Two motors of a small drone stand on this arm, one at each end, and a bracket under the axle holds its middle. Datum: the centre of the top face, y along the arm.

- Bracket foot: 30 mm in x, 44 mm in y, flat on the top face, with 2.2 mm thread-forming screws from below at (±10, ±16).
- Motors: at y = ±115, 28 mm in diameter, on the top face. Each has four M3 threads on a 16 mm circle at 45 degrees, a shaft end to clear in the centre, and four cooling vents at radius 9.3 mm on the x and y axes.
- Motor and propeller: 40 g at each end. Thrust is up to 11 N upward.
- The motor screws are 6 mm long and enter a base 3.5 mm thick.
- Bending must stay well above the flight controller's response, so aim for 100 Hz or more with the bracket held rigid.
- Ten a year. Every gram is flown.

Stiffness governs here. A plain 15 x 3 mm strip has a second moment of only 34 mm⁴ and would ring at roughly 70 Hz. Depth is the cheap cure, and there is room below.

I rout the arm from 8 mm 7075 plate. A keel 2.5 mm wide runs under it, 8 mm deep overall as far as y = 60 and tapering out at 105, where little bending is left. Pockets beside it leave a 0.6 mm skin and 0.8 mm edge ribs. The section reaches about 188 mm⁴ on 70 % of the strip's metal. I estimate 140 Hz with the bracket rigid, to be confirmed by a tap test.

At the foot's edge 11 N × 93 mm gives about 25 MPa, so strength is no issue.

Pads and screw seats stay 3 mm thick, which leaves the 6 mm motor screws 3 mm of thread. Each pad is open under three of the motor's vents; the fourth lies where the arm joins the pad, and there I keep the metal.

CAD program (CadQuery, mm):

```python
"""Rotor arm, drawn upside down: z points down. Its plain top face lies at z = 0 and takes the bracket, here called the saddle, and the motors. A keel runs unbroken from pad to pad and carries their thrust."""

import math
import cadquery as cq

ROTOR_Y = 115
SADDLE_L = 30
SADDLE_FOOT = 44
SADDLE_SCREWS = [(x, y) for x in (-10, 10) for y in (-16, 16)]
ARM_T = 3
ARM_W = 15
ARM_PAD_D = 28
ARM_SHAFT_HOLE = 8
KEEL_W, KEEL_DEPTH, KEEL_KNEE, KEEL_END = 2.5, 8, 60, 105  # under the arm: its depth from the arm's top, and the y at which its taper starts and ends
ARM_FLOOR, ARM_RIB, ARM_SEAT_W, ARM_POCKET_R = 0.6, 0.8, 5.6, 2  # pockets beside the keel leave a rib along each edge and two seats for the saddle's screws
ARM_EDGE, KEEL_ROOM = 0.25, 9  # edges are broken, those of the pockets only outside this width about the keel
ARM_VENT_D, MOTOR_VENT_R = 6, 9.3  # each pad is open under three of the motor's vents
MOTOR_BOLT_R = 8
M3_HOLE = 3.2
TAPPER_HOLE = 2.4


def polar(r, angle):
    return r * math.cos(math.radians(angle)), r * math.sin(math.radians(angle))


MOTOR_BOLTS = [polar(MOTOR_BOLT_R, 45 + 90 * k) for k in range(4)]

quarter = [(SADDLE_L / 2, SADDLE_FOOT / 2), (ARM_W / 2, SADDLE_FOOT / 2 + SADDLE_L / 2), (ARM_W / 2, ROTOR_Y)]
side = [(x, -y) for x, y in quarter[::-1]] + quarter
pads = cq.Workplane().pushPoints([(0, ROTOR_Y), (0, -ROTOR_Y)]).circle(ARM_PAD_D / 2).extrude(ARM_T)
outline = (
    cq.Workplane()
    .polyline(side + [(-x, -y) for x, y in side])
    .close()
    .extrude(ARM_T)
    .union(pads)
    .edges("|Z")
    .filter(lambda edge: abs(edge.Center().y) < ROTOR_Y - 1)
    .fillet(6)
)

seats = (
    cq.Workplane()
    .pushPoints([(0, y) for x, y in SADDLE_SCREWS if x > 0])
    .box(SADDLE_L, ARM_SEAT_W, 4 * ARM_T)
)
pockets = (
    outline.faces("<Z")
    .wires()
    .toPending()
    .offset2D(-ARM_RIB)
    .extrude(ARM_T, combine=False)
    .intersect(cq.Workplane().box(SADDLE_L, 2 * KEEL_END, 4 * ARM_T))
    .cut(cq.Workplane().box(KEEL_W, 2 * KEEL_END, 4 * ARM_T))
    .cut(seats)
    .faces("<Z")
    .wires()
    .toPending()
    .offset2D(-ARM_POCKET_R)
    .offset2D(ARM_POCKET_R)
    .extrude(ARM_T, combine=False)
    .translate((0, 0, ARM_FLOOR))
)
# the pockets' outer parts, whose edges are broken
outer_pockets = pockets.cut(cq.Workplane().box(KEEL_ROOM, 2 * KEEL_END, 4 * ARM_T))

arm = outline.faces("|Z").edges().chamfer(ARM_EDGE).cut(outer_pockets)
pocket_edges = [edge for wire in arm.faces(">Z").val().innerWires() for edge in wire.Edges()]
arm = arm.newObject(pocket_edges).chamfer(ARM_EDGE).cut(pockets)

half = [(KEEL_END, 0), (KEEL_END, ARM_T), (KEEL_KNEE, KEEL_DEPTH)]
keel = (
    cq.Workplane("YZ", origin=(-KEEL_W / 2, 0, 0))
    .polyline(half + [(-y, z) for y, z in half[::-1]])
    .close()
    .extrude(KEEL_W)
    .edges("not |X")
    .filter(lambda edge: edge.Center().z > ARM_T)
    .chamfer(ARM_EDGE)
)
arm = arm.union(keel)

vents = (
    cq.Workplane(origin=(0, ROTOR_Y, 0))
    .circle(ARM_SHAFT_HOLE / 2)
    .polarArray(MOTOR_VENT_R, 0, 180, 3)
    .circle(ARM_VENT_D / 2)
    .extrude(ARM_T)
    .mirror("XZ", union=True)
)
arm = arm.cut(vents).edges("%CIRCLE").filter(lambda edge: edge.IsClosed()).chamfer(ARM_EDGE)

screws = cq.Workplane().pushPoints(SADDLE_SCREWS).circle(TAPPER_HOLE / 2).extrude(ARM_T)
bolts = (
    cq.Workplane()
    .pushPoints([(x, y + pad_y) for pad_y in (-ROTOR_Y, ROTOR_Y) for x, y in MOTOR_BOLTS])
    .circle(M3_HOLE / 2)
    .extrude(ARM_T)
)
result = arm.cut(screws).cut(bolts)
```
